Needed: 2,000 a year of the top piece of a tail servo's housing. It covers the gears, holds the output's upper bearing and mounts the servo. Heights run from the lower joint face, x from the output axis toward the motor end.
- Body below: 40 x 20 mm about x 10, with 1 mm high round lips, 17.36 mm across, at x 0 and 19.4. M2 screws on 35 x 15 mm reach +4.8; M1.6 threads wait at x 7, y ±7.9.
- Bearing 10 x 3 mm, underside +10.5, 196 N. The output shaft, 6 mm across, passes up through it to the horn. The horn's hub turns above +15.1.
- Gears: 16.7 mm across at x 0, up to +6.1; 12.5 mm at x 11, up to +9, with a recess 9 mm across and 0.7 mm deep in its top; 13 mm at x 19.4, up to +1.8, then 8.8 mm.
- 2 mm gear pins at x 11 and 19.4 end at +10.5 and +10.8; gears' end stops at +8.3 and +9.0.
- Stop pin, 2 mm, radius 5.6, up to +8.9: halt it 70° either side of the cable end, 220 N.
- Frame at the joint face: 4.2 mm damper holes, 49 x 10 mm about x 10.

Bearing seat, pin seats and gear rooms must agree with the body below, so all are milled in one clamping from 6061-T6 bar. At 2,000 a year a casting tool wouldn't pay, and the seats would need milling anyway.

The round rooms are 17.4 mm across. That clears the output gear by almost 0.4 mm and leaves side walls of 1.3 mm. The same rooms fit over the body's lips.

The bearing ends at 13.5 mm, above the 12.5 mm flat, so a boss 15.5 mm across surrounds it. A 12 mm step ends 0.4 mm below the horn.

A curved slot, 3.2 mm wide, runs 2.6 mm up into the roof and halts the stop pin at 70° each way. The bearing's way in, 11 mm across, opens the slot's inner side, so the slot's ends back only 1.2 mm of the pin's width, over 2.3 mm of its height. 220 N is about 80 MPa on that area, but the slot is wider than the pin, so its end may dent slightly.

The ears are 2.5 mm thick and lie at the joint face, where the frame is. Their holes are slotted out to the ends.

The model, in FreeCAD:

```python
"""Top case. The origin is the middle of the servo's underside: the joint face lies at z = 26.5, the output axis at x = -10."""

import math
import FreeCAD as App
import Part
from FreeCAD import Vector


class Gear:
    def __init__(self, module, teeth, shift, z, face, thinned):
        self.module, self.teeth, self.shift = module, teeth, shift
        self.z, self.face, self.thinned = z, face, thinned


class Bearing:
    def __init__(self, bore, outside, width, z):
        self.bore, self.outside, self.width, self.z = bore, outside, width, z


CASE_L, CASE_W = 40, 20  # goes into the standard servo opening of 41 x 20.5, tilted with its lead first
CORNER = 0.8
SPLIT_Z = 26.5
TOP_Z = 39
EDGE = 0.3  # broken edges and lead-ins
EAR_L, EAR_T, EAR_CORNER, EAR_EDGE, EAR_RUN_OUT = 54, 2.5, 1.6, 0.2, 2.4
MOUNT_X, MOUNT_Y, MOUNT_D, MOUNT_SLOT = 49, 10, 4.2, 2.2  # standard servo hole pattern, for rubber dampers
SIDE_BEVEL, FRONT_BEVEL, REAR_BEVEL = 0.5, 2, 5
FACET_X, FLAT_W = 0, 12  # where the side bevels widen, and what they leave of the top
STEP_D, STEP_Z, BOSS_D, BOSS_Z, BOSS_EDGE = 15.5, 40, 12, 41.2, 0.7
FLOAT, SHIM_T = 0.1, 0.1  # end float of each shaft, between faces held to 0.02; the shim is chosen to give it on the centre pin
MOTOR_PINION = Gear(0.3, 12, 0.45, 24.2, 2.5, 0.025)
WHEEL_1 = Gear(0.3, 44, -0.45, 25.3, 1.2, 0.025)
PINION_1 = Gear(0.3, 14, 0.35, WHEEL_1.z + WHEEL_1.face, 1.9, 0.02)
PINION_2 = Gear(0.4, 12, 0.35, 32.6, 2.8, 0.01)
PINION_3 = Gear(0.5, 12, 0.35, PINION_1.z + PINION_1.face + FLOAT / 2 + SHIM_T, 4.4, 0.01)
WHEEL_3 = Gear(0.4, 30, -0.35, PINION_3.z + PINION_3.face, 2.5, 0.01)
OUTPUT = Gear(0.5, 32, -0.35, 28.6, 4, 0.01)
OUTPUT_X = -10
CENTRE_X = OUTPUT_X + OUTPUT.module * (OUTPUT.teeth + PINION_3.teeth) / 2
MOTOR_X = CENTRE_X + WHEEL_1.module * (WHEEL_1.teeth + MOTOR_PINION.teeth) / 2
RING_FIT = 0.006
PIN_D, CENTRE_PIN_L, SHORT_PIN_L, CENTRE_PIN_Z, SHORT_PIN_Z = 2, 14, 10, 23, 27.3
PIN_M6 = 2.005
PIN_PLAY = 0.008
DISH_DEPTH = 0.7
UPPER = Bearing(6, 10, 3, 37)
RELIEF_H = 0.2
STOP_R = 5.6
STOP_ANGLE = 70
STOP_SLOT = 3.2
ROOM_R, ROOM_Z = 8.7, 33.1  # round the output gear and the second wheel
WAIST_R, ROOF_Z = 7.1, 35.7  # round the centre pin
THRUST_D = 3.6
SEAT_ROOM, SEAT_DRILL, SEAT_PAST = 0.2, 1.9, 0.6  # the upper pin seats pass the pins' ends, and the drill passes the reamer
SHAFT_HOLE, SHOULDER_D, ENTRY_D = 6.3, 8.8, 11
CASE_SCREW_X, CASE_SCREW_Y = 35, 15
CASE_SCREW_D = 2
CASE_SCREW_DRILL = 1.6
CASE_THREAD_L, CASE_DRILL_L = 5.6, 6.5
SMALL_HOLE = 1.8
TOP_SCREW_X = -3
TOP_SCREW_Y = 7.9
TOP_SCREW_Z = 37.2
TOP_SCREW_BORE = 3.4
TOP_NOTCH_Z = 38.2  # the counterbores open through the side bevels
CASE_SCREWS = [(i * CASE_SCREW_X / 2, j * CASE_SCREW_Y / 2) for i, j in ((-1, -1), (1, -1), (1, 1), (-1, 1))]
MOUNTS = [(i * MOUNT_X / 2, j * MOUNT_Y / 2) for i, j in ((-1, -1), (1, -1), (1, 1), (-1, 1))]
TOP_SCREWS = [(TOP_SCREW_X, j * TOP_SCREW_Y) for j in (-1, 1)]
GEAR_PINS = [(CENTRE_X, 0), (MOTOR_X, 0)]
PIN_BORE = PIN_M6 + PIN_PLAY
THRUST_ZS = [WHEEL_3.z + WHEEL_3.face - DISH_DEPTH + FLOAT / 2, PINION_2.z + PINION_2.face + FLOAT]
SEAT_ZS = [CENTRE_PIN_Z + CENTRE_PIN_L + SEAT_ROOM, SHORT_PIN_Z + SHORT_PIN_L + SEAT_ROOM]
STOP_SWEEP = STOP_ANGLE - math.degrees((STOP_SLOT - PIN_D) / 2 / STOP_R)


def cut_corners(length, width, corner):
    """The corners of a rectangle whose own corners are cut at 45 degrees, anticlockwise."""
    x, y = length / 2, width / 2
    half = [(x - corner, -y), (x, corner - y), (x, y - corner), (x - corner, y)]
    return half + [(-a, -b) for a, b in half]


def prism(corners, z, height):
    points = [Vector(x, y, z) for x, y in corners]
    return Part.Face(Part.makePolygon(points + points[:1])).extrude(Vector(0, 0, height))


def flat_edge():
    """The edge of the top's flat on the +y side, from the cable end to the motor end."""
    y = CASE_W / 2 - SIDE_BEVEL
    return [(FRONT_BEVEL - CASE_L / 2, y), (FACET_X, y), (CASE_L / 2 - REAR_BEVEL, FLAT_W / 2)]


def stadium(radius, x0, x1):
    a, b = Vector(x0, -radius, 0), Vector(x1, -radius, 0)
    c, d = Vector(x1, radius, 0), Vector(x0, radius, 0)
    curves = [
        Part.LineSegment(a, b),
        Part.Arc(b, Vector(x1 + radius, 0, 0), c),
        Part.LineSegment(c, d),
        Part.Arc(d, Vector(x0 - radius, 0, 0), a),
    ]
    return Part.Face(Part.Wire([c.toShape() for c in curves]))


def polar(radius, angle):
    return Vector(radius * math.cos(math.radians(angle)), radius * math.sin(math.radians(angle)), 0)


def arc_slot(radius, start, end, width):
    """A slot with round ends along an arc about the origin."""
    outer, inner, middle = radius + width / 2, radius - width / 2, (start + end) / 2
    start_tip = polar(radius, start) + polar(width / 2, start - 90)
    end_tip = polar(radius, end) + polar(width / 2, end + 90)
    curves = [
        Part.Arc(polar(outer, start), polar(outer, middle), polar(outer, end)),
        Part.Arc(polar(outer, end), end_tip, polar(inner, end)),
        Part.Arc(polar(inner, end), polar(inner, middle), polar(inner, start)),
        Part.Arc(polar(inner, start), start_tip, polar(outer, start)),
    ]
    return Part.Face(Part.Wire([c.toShape() for c in curves]))


def drilled(d, depth, point=118):
    """What a drill takes out from z = 0 downward: the full diameter to depth, and its point."""
    tip = d / 2 / math.tan(math.radians(point / 2))
    hole = Part.makeCylinder(d / 2, depth, Vector(0, 0, -depth))
    return hole.fuse(Part.makeCone(0, d / 2, tip, Vector(0, 0, -depth - tip)))


def lead_in(d, size=EDGE):
    """The chamfer at the mouth of a hole that runs from z = 0 downward."""
    return Part.makeCone(d / 2, d / 2 + size, size, Vector(0, 0, -size))


def under(z, x=0, y=0):
    """A place on a face that looks down."""
    return App.Placement(Vector(x, y, z), App.Rotation(Vector(1, 0, 0), 180)).toMatrix()


case = prism(cut_corners(CASE_L, CASE_W, CORNER), SPLIT_Z, TOP_Z - SPLIT_Z)

# bevels and facets: each falls at 45 degrees from an edge of the flat
rim = [(x, -y) for x, y in flat_edge()] + flat_edge()[::-1]
for a, b in zip(rim, rim[1:] + rim[:1]):
    along = Vector(b[0] - a[0], b[1] - a[1], 0)
    along.normalize()
    waste = Part.makeBox(4 * CASE_L, 4 * CASE_L, CASE_L, Vector(-2 * CASE_L, -2 * CASE_L, 0))
    turn = App.Rotation(Vector(0, 0, 1), Vector(along.y, -along.x, 1))
    case = case.cut(waste.transformed(App.Placement(Vector(a[0], a[1], TOP_Z), turn).toMatrix()))

# ears
ears = prism(cut_corners(EAR_L, CASE_W, EAR_CORNER), SPLIT_Z, EAR_T)
ears = ears.makeChamfer(EAR_EDGE, [e for e in ears.Edges if e.CenterOfMass.z > SPLIT_Z + EAR_T - 0.01])
middle_l = CASE_L + 2 * EAR_RUN_OUT
ears = ears.fuse(Part.makeBox(middle_l, CASE_W, EAR_T, Vector(-middle_l / 2, -CASE_W / 2, SPLIT_Z))).removeSplitter()
for x, y in MOUNTS:
    ears = ears.cut(Part.makeCylinder(MOUNT_D / 2, EAR_T, Vector(x, y, SPLIT_Z)))
    ears = ears.cut(Part.makeCone(MOUNT_D / 2, MOUNT_D / 2 + EAR_EDGE, EAR_EDGE, Vector(x, y, SPLIT_Z + EAR_T - EAR_EDGE)))
slot_l = EAR_L - MOUNT_X
for x in (-EAR_L / 2, EAR_L / 2):
    for y in (-MOUNT_Y / 2, MOUNT_Y / 2):
        ears = ears.cut(Part.makeBox(slot_l, MOUNT_SLOT, EAR_T, Vector(x - slot_l / 2, y - MOUNT_SLOT / 2, SPLIT_Z)))
case = case.fuse(ears).removeSplitter()

# stepped boss
for d, z in ((STEP_D, STEP_Z), (BOSS_D, BOSS_Z)):
    boss = Part.makeCylinder(d / 2, z - BOSS_EDGE - TOP_Z, Vector(OUTPUT_X, 0, TOP_Z))
    boss = boss.fuse(Part.makeCone(d / 2, d / 2 - BOSS_EDGE, BOSS_EDGE, Vector(OUTPUT_X, 0, z - BOSS_EDGE)))
    case = case.fuse(boss).removeSplitter()

# gear rooms
for x in (OUTPUT_X, MOTOR_X):
    case = case.cut(Part.makeCylinder(ROOM_R, ROOM_Z - SPLIT_Z, Vector(x, 0, SPLIT_Z)))
waist = stadium(WAIST_R, CENTRE_X, MOTOR_X).extrude(Vector(0, 0, ROOF_Z - SPLIT_Z))
case = case.cut(waist.translated(Vector(0, 0, SPLIT_Z)))
stop = arc_slot(STOP_R, 180 - STOP_SWEEP, 180 + STOP_SWEEP, STOP_SLOT).extrude(Vector(0, 0, ROOF_Z - SPLIT_Z))
case = case.cut(stop.translated(Vector(OUTPUT_X, 0, SPLIT_Z)))

# thrust bosses and pin seats
for (x, y), thrust_z, seat_z in zip(GEAR_PINS, THRUST_ZS, SEAT_ZS):
    place = Vector(x, y, thrust_z)
    case = case.fuse(Part.makeCylinder(THRUST_D / 2, ROOF_Z - thrust_z, place)).removeSplitter()
    case = case.cut(Part.makeCylinder(PIN_BORE / 2, seat_z - thrust_z, place))
    case = case.cut(Part.makeCylinder(SEAT_DRILL / 2, seat_z + SEAT_PAST - thrust_z, place))
    case = case.cut(lead_in(PIN_BORE).transformed(under(thrust_z, x, y)))

# seat of the upper bearing, with a wide way in and a shoulder that clears the inner ring
seat_z = UPPER.z + UPPER.width
for d, z in ((ENTRY_D, UPPER.z - EDGE), (UPPER.outside - RING_FIT, seat_z), (SHOULDER_D, seat_z + RELIEF_H), (SHAFT_HOLE, BOSS_Z)):
    case = case.cut(Part.makeCylinder(d / 2, z - ROOM_Z, Vector(OUTPUT_X, 0, ROOM_Z)))
case = case.cut(lead_in(UPPER.outside - RING_FIT).transformed(under(UPPER.z - EDGE, OUTPUT_X)))

# tapped holes for the case screws
for x, y in CASE_SCREWS:
    case = case.cut(drilled(CASE_SCREW_DRILL, CASE_DRILL_L).transformed(under(SPLIT_Z, x, y)))
    case = case.cut(Part.makeCylinder(CASE_SCREW_D / 2, CASE_THREAD_L, Vector(x, y, SPLIT_Z)))

for x, y in TOP_SCREWS:
    case = case.cut(Part.makeCylinder(SMALL_HOLE / 2, TOP_Z - SPLIT_Z, Vector(x, y, SPLIT_Z)))
    case = case.cut(Part.makeCylinder(TOP_SCREW_BORE / 2, TOP_Z - TOP_SCREW_Z, Vector(x, y, TOP_SCREW_Z)))
notch_w = CASE_W - 2 * TOP_SCREW_Y
for y in (-CASE_W / 2, CASE_W / 2):
    corner = Vector(TOP_SCREW_X - TOP_SCREW_BORE / 2, y - notch_w / 2, TOP_NOTCH_Z)
    case = case.cut(Part.makeBox(TOP_SCREW_BORE, notch_w, TOP_Z - TOP_NOTCH_Z, corner))

result = case.removeSplitter()
Part.show(result)
```
